A hand-cranked chilli cutter collects food in a steel tube that is open at both ends. This piece closes the tube's foot and stands on the counter. Heights are from the counter, positions from the centre.

- The tube's foot stands at 14 mm. It is 80 mm square outside, with corners cut by 7.5 mm and rounded to 1.9 mm. The sheet is 0.4 mm thick.
- Each side of the tube has two round dimples pressed inward, 10 mm either side of its middle and at height 20 mm. They are 4 mm wide at the mouth, 3 mm at the floor and 0.5 mm deep.
- Hold at least 50 ml of juice without leaking.
- Carry 50 N pressed down through the tube.
- Hold the tube when the cutter is lifted with 300 g of food, yet let it be pulled off by hand for washing in hot water.
- Resist tipping as far as a light piece can.
- 100,000 a year.

The piece is a cup and a foot in one, injection moulded in PP, which stands hot water and lets small snaps strip from the mould.

The cup is 10 mm deep. Over about 6,165 mm² inside the tube it holds 62 ml, and nothing pierces its floor. It narrows from 80.4 mm at the mouth to 79.95 mm at the floor, so the tube enters freely and ends 0.05 mm tight. Eight conical pips reach 0.35 mm into the dimples. Their sloping sides let the tube snap in and pull out.

The foot spreads to 100 mm square against tipping. The inside is hollow from below, which keeps most walls near 2 mm instead of leaving 14 mm solid under the cup. The ring where the cup's wall meets the sloping shoulder is thicker, up to 3.5 mm; it cools last and may show a slight sink. The floor is 1.6 mm thick, stiffened by four ribs 1 mm wide and 5 mm deep under it.

The part in build123d (millimetres):

```python
"""Base."""

from math import sqrt
from build123d import *

WALL = 2
ROUND = 3
SHEET, FOLD = 0.4, 1.5  # mirror sheet: thickness, inside radius
BASE, BASE_CUT, BASE_SIDE, BASE_H = 100, 9, 12, 24
BASE_TOP, BASE_LIP = 84, 1.5
FLOOR, FLOOR_T, POCKET_WALL, CORE_TOP = 14, 1.6, 1.8, 18.5  # collector floor, and the coring round it
RIB, RIB_H, RIB_PITCH = 1, 5, 28  # ribs under the floor
PUSH_FIT, POCKET_MOUTH = 0.05, 0.4  # the base is a closed cup that narrows onto the body's foot
DIMPLE, DIMPLE_H, DIMPLE_Y, DIMPLE_Z, PIP = 3, 0.5, 10, 6, 0.35  # eight dimples in the foot snap over pips in the cup
PLAY = 0.25  # the pips start this far outside the tube's face, rooted in the cup's wall
BODY = 80
BODY_CUT = 7.5
ON_Z = (Align.CENTER, Align.CENTER, Align.MIN)


def octagon(z, width, cut, radius=ROUND):
    with BuildSketch(Plane.XY.offset(z)) as outline:
        Rectangle(width, width)
        chamfer(outline.vertices(), cut)
        fillet(outline.vertices(), radius)
    return outline.sketch


def parallel(z, width, to_width, to_cut, radius=ROUND):
    """An octagon whose eight sides are equally far from those of another."""
    return octagon(z, width, to_cut + (width - to_width) * (1 - sqrt(0.5)), radius)


def round_body(z, width, radius=ROUND):
    return parallel(z, width, BODY, BODY_CUT, radius)


def dimples(x, radius, height):
    """Eight cones of 45 degrees round the body's foot, pointing inward from x."""
    with BuildPart() as pair:
        with Locations(Plane.YZ.offset(x).reverse()), GridLocations(2 * DIMPLE_Y, 0, 2, 1):
            Cone(radius + height, radius, height, align=ON_Z)
    return [place * pair.part for place in PolarLocations(0, 4)]


def base_hollow():
    """The room under plinth and floor."""
    inner, pocket, under = BASE - 2 * WALL, BODY + 2 * POCKET_WALL, FLOOR - FLOOR_T
    with BuildPart() as hollow:
        loft([parallel(0, inner, BASE, BASE_CUT), parallel(BASE_SIDE - 0.7, inner - 0.4, BASE, BASE_CUT), round_body(CORE_TOP, pocket + 2.2)], ruled=True)
        loft([round_body(under, pocket), round_body(CORE_TOP, pocket + 0.2)], mode=Mode.SUBTRACT)
        with BuildSketch(Plane.XY.offset(under)), PolarLocations(RIB_PITCH / 2, 4):
            Rectangle(RIB, pocket - 1)
        extrude(amount=-RIB_H, taper=1, mode=Mode.SUBTRACT)
    return hollow.part


pips = dimples(BODY / 2 + PLAY, DIMPLE / 2 + DIMPLE_H - PIP - 0.05, PIP + PLAY)
with BuildPart() as base:
    loft([octagon(0, BASE, BASE_CUT), parallel(BASE_SIDE, BASE - 0.4, BASE, BASE_CUT),
          round_body(BASE_H - BASE_LIP, BASE_TOP), round_body(BASE_H, BASE_TOP - 0.4)], ruled=True)
    fillet(base.edges().filter_by_position(Axis.Z, BASE_SIDE - 0.1, BASE_SIDE + 0.1), 2)
    fillet(base.edges().group_by(Axis.Z)[-1], 0.8)
    loft([round_body(FLOOR, BODY - PUSH_FIT, FOLD + SHEET), round_body(BASE_H, BODY + POCKET_MOUTH, FOLD + SHEET)], mode=Mode.SUBTRACT)
    chamfer(base.faces().sort_by(Axis.Z)[-1].inner_wires()[0].edges(), 0.4)
    add(base_hollow(), mode=Mode.SUBTRACT)
    with Locations((0, 0, FLOOR + DIMPLE_Z)):
        add(pips)

result = base.part
```
